Closing the back of a stepper motor, this part carries the floating rear bearing under up to 1.1 kN of side load; 3,000 are made a year, for -20 to 50 °C. Measured from the rear end of the steel housing tube (132 outside, 128 H6 inside for 4.7 mm), the bearing, 47 x 14, has its front face 26 mm ahead, with a spring and shim behind it that need 3 mm and push with 175 N, and the 20 mm shaft ends 11 mm ahead. Six M4 screws on a 120 mm circle, the first 30° from the top, arrive from the front and end 5.3 mm behind the joint, a 2.5 mm pin 2.3 mm ahead of it reaches in to 59.9 mm radius at the bottom, the windings leave a 74 mm opening round the bearing, and a connector box curved to 132 mm rests on the outside up to 9 mm behind the joint.

The bearing lies well ahead of the joint, so the seat needs a long hub inside the windings' opening. It is 62 mm across at its root, tapers with 3° of draft, and stands on an 11 mm web. At the root, 1.1 kN on a 19 mm lever makes only about 1 N/mm².

Grey iron, sand cast with its back down, suits this shape and expands much like the steel tube. A cast well, 34.5 mm across at its floor, hollows the hub behind the bearing and leaves a 6 mm back wall.

Spigot and bearing seat are turned in one chucking, which keeps them concentric. The spigot is 128.04 mm, a light press, with a notch for the pin. The seat is 47 H6 and ends on a ledge 3 mm behind the bearing, where the spring bears. The screw holes are tapped 11 mm deep from the spigot's face; the drilled holes stop 3 mm short of the back. The 132 mm rim carries on the tube's curve under the box.

CAD program (FreeCAD, mm):

```python
"""Rear shield. Z runs rearward along the shaft from the motor's front flange face, so the tube's rear end lies at Z = 218; X points up."""

import FreeCAD as App
import Part
from FreeCAD import Vector
from math import cos, radians, sin, tan

FRAME = 132  # flange square and body diameter
LENGTH = 229
AXIS = FRAME / 2  # shaft height above the floor
LEAD_IN = 0.5
EDGE = 0.3
SEAM = 0.1  # edge break where tube and rear shield meet
REGISTER_D = 128
REGISTER_FIT = 0.04
SPIGOT_H, SPIGOT_BORE = 4.5, 110
NOSE_D, NOSE_L = 127.6, 2  # a shield turns on its nose until its notch takes the dowel; only then the fit grips
DOWEL_L = 6
NOTCH_W, NOTCH_AT, NOTCH_DEPTH = 2.7, AXIS - DOWEL_L, 3.8
CAST_DRAFT = 3
CAST_FILLET = 3
TIE_CIRCLE, TIES, TIE_START = 120, 6, 30
TIE_TAP_DEPTH, TIE_DRILL_DEPTH, TIE_SINK = 11, 12.3, 5
M4 = 4
M4_CORE = 3.3
RIM_T, RIM_CHAMFER = 11, 1.5
RIM_Z = LENGTH - RIM_T
REAR_D = 47
REAR_W = 14
REAR_Z = 192
REAR_HUB_Z = REAR_Z - 2  # the hub reaches into the windings' opening, and parts the leads from all that turns
REAR_FLOOR_Z, REAR_WALL_Z, REAR_WELL_D = REAR_Z + REAR_W + 3, 223, 34.5
REAR_HUB_D, REAR_WEB_Z = 62, RIM_Z  # as cast, the web is four fifths as thick as the hub's root, and feeds it


def half_section(points):
    """A turned outline of (radius, z) points, as a face to revolve about Z."""
    corners = [Vector(r, 0, z) for r, z in points]
    return Part.Face(Part.makePolygon(corners + corners[:1]))


def cast_recess(hub_d, floor, hub_top):
    """The as-cast trough between a shield's bearing hub and its spigot, with draft and fillets."""
    slope, way = tan(radians(CAST_DRAFT)), 1 if hub_top > floor else -1
    top = hub_top + 5 * way
    rise = abs(top - floor)
    base, up = Vector(0, 0, floor), Vector(0, 0, way)
    outer = Part.makeCone(SPIGOT_BORE / 2, SPIGOT_BORE / 2 + rise * slope, rise, base, up)
    hub = Part.makeCone(hub_d / 2, hub_d / 2 - rise * slope, rise, base, up)
    trough = outer.cut(hub)
    return trough.makeFillet(CAST_FILLET, [e for e in trough.Edges if abs(e.CenterOfMass.z - floor) < 0.01])


def slot(width, z):
    """The outline of a dowel's slot at height z."""
    r, inner, outer = width / 2, -NOTCH_AT, -NOTCH_AT - DOWEL_L
    return Part.Wire([
        Part.LineSegment(Vector(outer, -r, z), Vector(inner, -r, z)).toShape(),
        Part.Arc(Vector(inner, -r, z), Vector(inner + r, 0, z), Vector(inner, r, z)).toShape(),
        Part.LineSegment(Vector(inner, r, z), Vector(outer, r, z)).toShape(),
        Part.Arc(Vector(outer, r, z), Vector(outer - r, 0, z), Vector(outer, -r, z)).toShape(),
    ])


def dowel_notch(top, way):
    """The notch in a shield's spigot, with a lead-in; way is 1 if the spigot points rearward."""
    notch = Part.Face(slot(NOTCH_W, top)).extrude(Vector(0, 0, -way * NOTCH_DEPTH))
    lead_in = Part.makeLoft([slot(NOTCH_W + 2 * LEAD_IN, top), slot(NOTCH_W, top - way * LEAD_IN)], True, True)
    return notch.fuse(lead_in).removeSplitter()


def spigot_profile(root, way):
    """A shield's spigot from its nose to its root."""
    top, nose = root + way * SPIGOT_H, NOSE_D / 2
    return [(nose - EDGE, top), (nose, top - way * EDGE), (nose, top - way * (NOSE_L - LEAD_IN)), (SPIGOT_R, top - way * NOSE_L), (SPIGOT_R, root)]


SPIGOT_R = (REGISTER_D + REGISTER_FIT) / 2
REAR_TROUGH = (REAR_HUB_D, REAR_WEB_Z, REAR_HUB_Z)
REAR_SPIGOT_PROFILE = [*spigot_profile(RIM_Z, -1), (AXIS - SEAM, RIM_Z), (AXIS, RIM_Z + SEAM)]
REAR_RIM_PROFILE = [(AXIS, LENGTH - RIM_CHAMFER), (AXIS - RIM_CHAMFER, LENGTH)]
REAR_SEAT_PROFILE = [(REAR_D / 2 + LEAD_IN, REAR_HUB_Z), (REAR_D / 2, REAR_HUB_Z + LEAD_IN), (REAR_D / 2, REAR_FLOOR_Z)]


def cast_well():
    """The as-cast hollow of the rear hub, in whose mouth the bearing's seat is bored."""
    top = REAR_HUB_Z - 5
    depth = REAR_WALL_Z - top
    well = Part.makeCone(REAR_WELL_D / 2 + depth * tan(radians(CAST_DRAFT)), REAR_WELL_D / 2, depth, Vector(0, 0, top))
    return well.makeFillet(CAST_FILLET, [e for e in well.Edges if abs(e.CenterOfMass.z - REAR_WALL_Z) < 0.01])


spigot_top = RIM_Z - SPIGOT_H
notch = dowel_notch(spigot_top, -1)
shield = half_section([(0, REAR_FLOOR_Z), *reversed(REAR_SEAT_PROFILE), (REAR_HUB_D / 2 + 2, REAR_HUB_Z), (REAR_HUB_D / 2 + 2, spigot_top),
                       *REAR_SPIGOT_PROFILE, *REAR_RIM_PROFILE, (0, LENGTH)]).revolve(Vector(0, 0, 0), Vector(0, 0, 1), 360)
shield = shield.cut(cast_recess(*REAR_TROUGH))
shield = shield.cut(cast_well())
for i in range(TIES):
    angle = radians(TIE_START + i * 360 / TIES)
    at = Vector(TIE_CIRCLE / 2 * cos(angle), TIE_CIRCLE / 2 * sin(angle), spigot_top)
    shield = shield.cut(Part.makeCone(TIE_SINK / 2, 0, TIE_SINK / 2, at))
    shield = shield.cut(Part.makeCylinder(M4 / 2, TIE_TAP_DEPTH, at))
    shield = shield.cut(Part.makeCylinder(M4_CORE / 2, TIE_DRILL_DEPTH, at))
shield = shield.cut(notch)

result = shield.removeSplitter()
Part.show(result)
```
